- Two 4 mm lamp leads and a 3 mm aerial coax must pass a heavy battery inside a machine's steel hull without being crushed.
- Datum: the battery's front end, the hull's right wall and the floor.
- The battery is 522 mm long and 218 high, and its side stands 16 mm from the wall. It is lowered straight in from above.
- A strip along the wall, 12 mm wide, has its underside 230 mm above the floor.
- A cross wall's top edge lies 161 mm above the floor.
- The leads come from a panel 76 mm ahead of the datum and go to a shelf that starts 920 mm behind it.
- They must be easy to lay in and replace.
- 60 a year, in a machine that shakes on stairs.

The battery is the danger: 16 mm separates it from the wall, and it swings as it is lowered. A steel gutter guards the leads better than clips would. It is 2 mm S235, laser-cut and folded once to an L, and the long edge of its base is welded to the wall.

It stands 12 mm out, in line with the strip above, so the battery meets no new ledge and keeps 4 mm of clearance. The 10 mm inside takes the leads one above another. They stack to 11 mm, and the upstand rises 22 mm above the gutter's floor, twice their height, to keep them in. The top is open for laying them in.

The length is 870 mm, from just ahead of the battery to near the shelf. The underside passes 3 mm over the cross wall.

The model, in CadQuery:

```python
"""Cable duct. A gutter on the right side's inner face, open at the top; it also keeps the battery off the leads.

Origin: midway along it, where the base's underside meets the wall, 430 behind the battery's front end and 164 above the floor; +x is the rear, -y inboard, z up.
DUCT_ENDS count from the machine's middle, 570 behind the battery's front end.
"""

import cadquery as cq

SEAT_STRIP = 12
DUCT_ENDS = (-575, 295)
DUCT_H = 24
DUCT_T = 2

duct = (
    cq.Workplane("YZ")
    .moveTo(-SEAT_STRIP, DUCT_H)
    .lineTo(-SEAT_STRIP, 2 * DUCT_T)
    .tangentArcPoint((2 * DUCT_T, -2 * DUCT_T))
    .lineTo(0, 0)
    .lineTo(0, DUCT_T)
    .lineTo(-SEAT_STRIP + 2 * DUCT_T, DUCT_T)
    .tangentArcPoint((-DUCT_T, DUCT_T))
    .lineTo(-SEAT_STRIP + DUCT_T, DUCT_H)
    .close()
    .extrude((DUCT_ENDS[1] - DUCT_ENDS[0]) / 2, both=True)
)

result = duct
```
